Two identical slide valves in a pump's regulator each compare delivery pressure with a spring, in one of them with the load's pressure added to it, and feed or vent a control piston. Each works upright in a 6 mm honed bore; with the 4.5 mm control way as datum, delivery oil enters 9 mm below it in one bore and 14 mm below in the other, the way that vents it is 10 mm above (in the bore fed at 9 mm it leads on through the other valve and can carry delivery pressure, and the return way itself crosses 20 mm above), a plug closes the bore 24.5 mm below, and the bore's mouth is 30 mm above. The valve must vent the control way at rest on the plug and feed it after rising 2 mm, without chattering, against a spring seat with a 90° cone that should be free to tilt. Delivery peaks at 315 bar in mineral oil at 80 °C, and production is 6,000 a year.

The spool has to move freely yet leak little, so it is 5.98 mm in a 6 mm bore, turned from case-hardening steel for hard, lasting metering edges.

Its metering land is 4.7 mm long, 0.1 mm more than the way at each end. It rests 1 mm low, which leaves the way open to the return side. A rise of 2 mm opens it to delivery instead. The land is split by a gap in the middle, so that oil stands all round it. Fine grooves in the other lands also even out the pressure and prevent sticking.

Delivery oil reaches the lower end only through a 0.6 mm orifice, which damps the movement. A 1.2 mm cross hole lets it out beside the stem, because the plug covers the end of the drilling at rest.

At 315 bar the spool pushes with 28.3 mm² x 31.5 MPa = 890 N, or 71 MPa in its 4 mm neck. The top is a 2 mm radius ball, on which the spring seat can tilt.

CAD program (FreeCAD, mm):

```python
"""Spool, upright. z = 0 is the middle of the metering land, 1 mm below the control way's axis at rest."""

from math import sqrt

import FreeCAD as App
import Part
from FreeCAD import Vector

BALANCE_W = 0.6
BALANCE_DEPTH = 0.3
WAY_D = 4.5
SPOOL_D = 5.98
SPOOL_NECK_D = 4
SPOOL_STEM = 23.5
SPOOL_BALL = 33
METER = WAY_D / 2 + 0.1
METER_GAP = 0.75
SPOOL_LANDS, SPOOL_GROOVES = [(-20.5, -17.5), (-METER, -METER_GAP), (METER_GAP, METER), (13.5, 16.5), (25, 31)], (-19, 15, 26.5, 28, 29.5)
DAMPER_D, DAMPER_Z, DAMPER_WAY_D = 0.6, -15.5, 1.5  # outlet pressure reaches the spool's end through this orifice only


def drilled(d, depth):
    """A blind hole with the drill's point, up from z = 0."""
    point = Part.makeCone(d / 2, 0, 0.18 * d, Vector(0, 0, depth))
    return Part.makeCylinder(d / 2, depth).fuse(point)


def chord(r, z):
    return 2 * sqrt(r * r - z * z)


def land(d, z0, z1, grooves):
    """A sliding diameter from z0 to z1, with those of the balancing grooves that lie on it."""
    root, half = d - 2 * BALANCE_DEPTH, BALANCE_W / 2
    return [(d, z0), *[p for z in grooves if z0 < z < z1 for p in ((d, z - half), (root, z - half), (root, z + half), (d, z + half))], (d, z1)]


# points (diameter, z) from the stem's end to the ball
SPOOL = [(0, -SPOOL_STEM), (SPOOL_NECK_D - 1, -SPOOL_STEM), (SPOOL_NECK_D, 0.5 - SPOOL_STEM),
         *[p for a, b in SPOOL_LANDS for p in ((SPOOL_NECK_D, a), *land(SPOOL_D, a, b, SPOOL_GROOVES), (SPOOL_NECK_D, b))],
         (SPOOL_NECK_D, SPOOL_BALL)]
DAMPER_HOLES = [(DAMPER_Z, DAMPER_D, SPOOL_NECK_D / 2), (1.5 - SPOOL_STEM, 1.2, SPOOL_NECK_D + 1)]  # above and below the first land: z, diameter, depth

points = [Vector(d / 2, 0, z) for d, z in SPOOL]
ball_r = SPOOL_NECK_D / 2
ball_top = SPOOL_BALL + chord(ball_r, 0.75) / 2
ball_end = Vector(0.75, 0, ball_top)
ball_mid = Vector(ball_r * sqrt(0.5), 0, SPOOL_BALL + ball_r * sqrt(0.5))

side = Part.makePolygon(points)
ball = Part.Arc(points[-1], ball_mid, ball_end).toShape()
back = Part.makePolygon([ball_end, Vector(0, 0, ball_top), points[0]])
section = Part.Face(Part.Wire(side.Edges + [ball] + back.Edges))
spool = section.revolve(Vector(0, 0, 0), Vector(0, 0, 1), 360)

way = drilled(DAMPER_WAY_D, SPOOL_STEM + DAMPER_Z + 1)
spool = spool.cut(way.translated(Vector(0, 0, -SPOOL_STEM)))

for z, d, depth in DAMPER_HOLES:
    # the drill starts 1 mm clear of the neck
    start = Vector(0, SPOOL_NECK_D / 2 + 1, z)
    spool = spool.cut(Part.makeCylinder(d / 2, depth + 1, start, Vector(0, -1, 0)))

result = spool
Part.show(result)
```
